We need a hollow corner piece, 5,000 a year, that carries a robot's forearm on its elbow joint. The two axes cross at right angles; measure from the crossing.

On +z comes the joint's flange: your face at 62 mm, clamp middle at 61, teeth reaching 1.8 mm past your face from radius 40 to 46 mm, neck radius 43.5, outside Ø116. On +x comes the forearm's flange: your face at 67 mm, clamp middle at 66, teeth reaching 1 mm past your face from radius 25 to 31 mm, neck radius 28.5, outside Ø86.

Both have sixteen radial teeth with flanks 30° to the face, 8.3 and 4.5 mm wide at your face; between the teeth the flanges stand 0.2 mm clear of it. The wide tooth (2 mm more) points to +x and to −z respectively. A 2 mm pin reaches 4 mm past your face, 191.25° anticlockwise from it seen from outside, at radius 41.9 and 26.9 mm. Split clamps with 30° flanks take 6 mm on this side of their middle and grip a rim ending 2.5 mm from it. A rubber band round each clamp seals on the outer 2 mm of your shoulder.

A 4.4 mm wire bundle with plugs passes through. A hard stop brings 272 Nm. IP54.

Turned pieces can't make this corner, and milling a hollow bend from solid would waste most of the block. At 5,000 a year a gravity die pays. I use A356, heat treated to T6, and machine only the two coupling ends. The room inside is wider than both openings, so it needs a sand core.

The skin runs through round sections that fan out about the tight inner corner and shrink steadily from Ø116 to Ø86 mm. This keeps the bend short and free of ledges.

The wall is 4 mm, with end walls of 8 mm behind the collars. The weakest ring is the forearm's neck, between radii 25 and 28.5 mm: 272,000/7,420 = 37 MPa, well within the alloy.

The V hollows are 2.4 and 1.3 mm deep, more than the teeth reach in, and the flat faces stand 0.2 mm apart, so only flanks bear. Openings of Ø77 and Ø47 mm let the plugs through.

The model, in CadQuery:

```python
"""Elbow bend."""

from math import radians, tan
import cadquery as cq

UPPER_ARM_SIDE = 138
FOREARM_SIDE = 7
TEETH = 16
FLANK = 30
KEY_HOLLOW = 3
KEY_SLOT_W, KEY_SLOT_SPARE = 2.5, 0.3
KEY_ANGLE = 180 + 180 / TEETH


class Coupling:
    """z = 0 is the middle of the band; the toothed piece lies above it, the one with hollows below."""

    def __init__(self, r, band_w, bore_r, neck_r, ridge_r, ridge_w, wedge, mate, hollow_h, key_proud):
        self.r, self.bore_r, self.neck_r, self.ridge_r = r, bore_r, neck_r, ridge_r
        self.ridge_w, self.mate, self.hollow_h, self.key_proud = ridge_w, mate, hollow_h, key_proud
        self.shoulder = band_w / 2
        self.root = ridge_w / 2 + (ridge_r - neck_r) * tan(radians(wedge))
        self.hollow_half = hollow_h / tan(radians(FLANK))


LARGE_COUPLING = Coupling(r=58, band_w=12, bore_r=40, neck_r=43.5, ridge_r=46, ridge_w=5, wedge=30, mate=1,
                          hollow_h=2.4, key_proud=4)
MEDIUM_COUPLING = Coupling(r=43, band_w=12, bore_r=25, neck_r=28.5, ridge_r=31, ridge_w=5, wedge=30, mate=1,
                           hollow_h=1.3, key_proud=4)
LARGE_OUT = 70
BEND_IN = UPPER_ARM_SIDE - FOREARM_SIDE - LARGE_OUT
BEND_OUT = 66
BEND_WALL, BEND_END_WALL = 4, 8
BEND_ROWS = [((-55.5, 35), (58.2, 52.5)), ((-44, 7), (58.4, 50)), ((-22, -19), (58.7, 47.5)),
             ((7, -35.5), (59, 45.5)), ((36, -42), (59.5, 44))]


def hollow_end(c):
    return [(c.bore_r, c.mate), (c.ridge_r, c.mate), (c.ridge_r, -c.ridge_w / 2), (c.neck_r, -c.root), (c.neck_r, -c.shoulder)]


def side_port(distance):
    return cq.Location((distance, 0, 0), (0, 90, 0))


def hollow(c, wider=0):
    """A radial V groove of a coupling face. Teeth and grooves are left bare, and so earth the next piece."""
    over = 0.3
    half = c.hollow_half + over / tan(radians(FLANK))
    key = wider / 2
    floor = [(-key, c.mate - c.hollow_h), (key, c.mate - c.hollow_h)] if key else [(0, c.mate - c.hollow_h)]
    return (
        cq.Workplane("YZ", origin=(c.bore_r - 1.5, 0, 0))
        .polyline([*floor, (key + half, c.mate + over), (-key - half, c.mate + over)])
        .close()
        .extrude(c.ridge_r - c.bore_r + 3)
    )


def key_slot(c):
    inner, outer = c.bore_r - 0.5, c.ridge_r + 0.5
    return (
        cq.Workplane("XY", origin=(0, 0, c.mate))
        .moveTo((inner + outer) / 2, 0)
        .slot2D(outer - inner + KEY_SLOT_W, KEY_SLOT_W)
        .extrude(-c.key_proud - KEY_SLOT_SPARE)
        .rotate((0, 0, 0), (0, 0, 1), KEY_ANGLE)
    )


def hollow_collar(c):
    collar = (
        cq.Workplane("XZ")
        .polyline([*hollow_end(c), (c.bore_r, -c.shoulder)])
        .close()
        .revolve(360, (0, 0, 0), (0, 1, 0))
    )
    for k in range(TEETH):
        groove = hollow(c, KEY_HOLLOW if k == 0 else 0)
        collar = collar.cut(groove.rotate((0, 0, 0), (0, 0, 1), k * 360 / TEETH))
    return collar.cut(key_slot(c))


BEND_ENDS = [(LARGE_COUPLING, cq.Location((0, 0, BEND_IN))), (MEDIUM_COUPLING, side_port(BEND_OUT))]


def bend_loft(wall=0):
    """z is the elbow's axis, x the forearm's."""
    top, front = BEND_IN - LARGE_COUPLING.shoulder, BEND_OUT - MEDIUM_COUPLING.shoulder
    big, small = LARGE_COUPLING.r, MEDIUM_COUPLING.r
    rings = []
    for back, throat in [((-big, top), (big, top)), *BEND_ROWS, ((front, -small), (front, small))]:
        a, b = cq.Vector(back[0], 0, back[1]), cq.Vector(throat[0], 0, throat[1])
        across = b - a
        plane = cq.Plane(origin=(a + b) * 0.5, xDir=across, normal=across.cross(cq.Vector(0, 1, 0)))
        rings.append(cq.Workplane(plane).circle(across.Length / 2 - wall).val())
    bend = cq.Workplane(obj=cq.Solid.makeLoft(rings))
    if wall:
        size = 200
        room = (
            cq.Workplane("XY")
            .box(size, size, size, centered=(False, True, False))
            .translate((front - BEND_END_WALL - size, 0, top - BEND_END_WALL - size))
        )
        bend = bend.intersect(room)
    return bend


def bend_window(c):
    return cq.Workplane("XY").circle(c.bore_r - 1.5).extrude(-(c.shoulder + BEND_END_WALL + 1))


bend = bend_loft().cut(bend_loft(BEND_WALL))
for c, place in BEND_ENDS:
    bend = bend.cut(bend_window(c).val().moved(place))
    bend = bend.union(hollow_collar(c).val().moved(place))

result = bend
```
